- Moves a pool cleaner's water upward: about 14.5 m³/h against 7.5 kPa.
- Motor: 2,800 rpm, counterclockwise seen from above, 0.19 N m, of which two shaft seals take a share.
- Shaft: vertical, 8 across, with one flat 3 from the axis. Measured upward from the impeller's lower limit, the shaft ends at 14.5, and an M4 thread runs down its middle. The flat covers this whole length.
- Housing: a fixed tube, 72 bore, round the impeller; the guard above starts at 24.
- Sand and bits of leaf get past the filter now and then.
- Chlorinated or salt water. Yearly need 20,000.

Much flow at little head calls for an axial wheel. At 70 across it leaves 1 mm to the tube, room for grit. Five blades rise 5.2 mm over 60.5 degrees, a pitch of 31 mm a turn, or 1.44 m/s at 2,800 rpm. The water needs 1.03 m/s through the ring between hub and tube, so the blades still meet it at a working angle.

Each blade spans 60.5 of its 72 degrees. Seen from above none overlaps the next, and a two-part mould opens straight with its parting along the blades' chords. The foils have a round nose, thin from about 3.4 at the root to 1.8 at the tip, and end in a 0.9 tail.

Pressure puts about 6 N on a blade, some 10 MPa at its root, which PA6-GF30 carries when wet. The hub is 14 across and 17 high. Its D-shaped socket takes the torque, and a 2.5 top gives the M4 screw its seat.

CAD program (build123d, mm):

```python
"""Impeller."""

import math
from build123d import *

WALL = 2.5
DRAFT, PIN_DRAFT = 0.7, 0.55  # degrees: on walls, and on pins, seats and teeth
SHAFT_D = 8
SHAFT_FLAT = 3
IMPELLER_D, IMPELLER_Z, IMPELLER_HUB, BLADES, BLADE_RISE = 70, (164, 181), 14, 5, 5.2
BLADE, BLADE_FACE, BLADE_EDGE = (3.4, 1.8), 0.3, 0.9  # thickness at root and tip; the share of it above the chord; the land at the trailing edge


def peg(d, z0, z1, at=(0, 0), draft=DRAFT):
    """A round boss or core, d across at z0 and narrowing toward z1."""
    plane, height = Plane((*at, z0), x_dir=(1, 0, 0), z_dir=(0, 0, z1 - z0)), abs(z1 - z0)
    return Solid.make_cone(d / 2, d / 2 - height * math.tan(math.radians(draft)), height, plane) if draft else Solid.make_cylinder(d / 2, height, plane)


def rod(d, z0, z1, at=(0, 0)):
    return peg(d, z0, z1, at, 0)


def ruled(*outlines):
    return Solid.make_loft(outlines, ruled=True)


def polygon(points):
    return Wire.make_polygon([Vector(*p) for p in points])


def faceted(lower, upper):
    """The solid between two polygons whose sides are parallel in pairs."""
    sides = [Face(polygon([a, b, d, c])) for a, b, c, d in zip(lower, lower[1:] + lower[:1], upper, upper[1:] + upper[:1])]
    return Solid(Shell([Face(polygon(lower)), Face(polygon(upper)), *sides]))


def rib(x0, x1, y0, y1, z0, z1, draft=DRAFT):
    (x0, x1), (y0, y1), lean = sorted((x0, x1)), sorted((y0, y1)), abs(z1 - z0) * math.tan(math.radians(draft))
    return faceted(*([(x0 + i, y0 + i, z), (x1 - i, y0 + i, z), (x1 - i, y1 - i, z), (x0 + i, y1 - i, z)] for i, z in ((0, z0), (lean, z1))))


def flatted(d, flats, z0, z1, draft=PIN_DRAFT):
    """A round with a flat on +x, or one on each side; flats is their distance from the axis."""
    return peg(d, z0, z1, draft=draft) & rib(flats[0] if len(flats) > 1 else -d, flats[-1], -d, d, z0, z1, draft)


def pin(d, z0, z1, at=(0, 0)):
    return peg(d, z0, z1, at, PIN_DRAFT)


def shaft_socket(mouth, floor, ways=(1,)):
    """A moulded bore with one flat or two, which fits its shaft at the floor."""
    play = 0.02 + (floor - mouth) * math.tan(math.radians(PIN_DRAFT))
    return flatted(SHAFT_D + 2 * play, [way * (SHAFT_FLAT + play) for way in ways], mouth, floor)


def on_blade(radius, share, up):
    """A point at that radius, a share of the chord behind the leading edge, and up above the chord."""
    chord, middle, way = radius * math.tan(math.radians(0.42 * 360 / BLADES)), sum(IMPELLER_Z) / 2 - IMPELLER_Z[0], 1 - 2 * share
    return Vector(radius, way * chord, middle - way * BLADE_RISE / 2 + up)


def blade_section(radius, thick):
    """A cambered foil with a round nose and a thin tail."""
    def flank(bulge, edge):
        return Edge.make_bezier(*(on_blade(radius, *at) for at in ((0, 0), (0, bulge), (0.45, bulge), (1, edge))))
    face, back = flank(thick * BLADE_FACE / 0.75, BLADE_EDGE / 2), flank(thick * (BLADE_FACE - 1) / 0.75, -BLADE_EDGE / 2)
    return Wire([face, Edge.make_line(face @ 1, back @ 1), back])


def under_chord(radius, _):
    return polygon([on_blade(radius, share, up) for share, up in ((1, -20), (0, -20), (0, 0), (1, 0))])


def blades(section, reach=IMPELLER_D / 2):
    blade = ruled(*map(section, (IMPELLER_HUB / 2 - 2, IMPELLER_D / 2 + 1), BLADE)) & rod(2 * reach, -60, 60)
    return [blade.rotate(Axis.Z, 360 * k / BLADES) for k in range(BLADES)]


height = IMPELLER_Z[1] - IMPELLER_Z[0]
with BuildPart() as impeller:
    add(pin(IMPELLER_HUB, 0, height))
    add(blades(under_chord), mode=Mode.SUBTRACT)
    add([pin(IMPELLER_HUB, height, 0) & shadow for shadow in blades(under_chord)])  # under each blade the hub leans the other way
    add(blades(blade_section))
    add([shaft_socket(0, height - WALL), rod(4.5, 0, height)], mode=Mode.SUBTRACT)

result = impeller.part
```
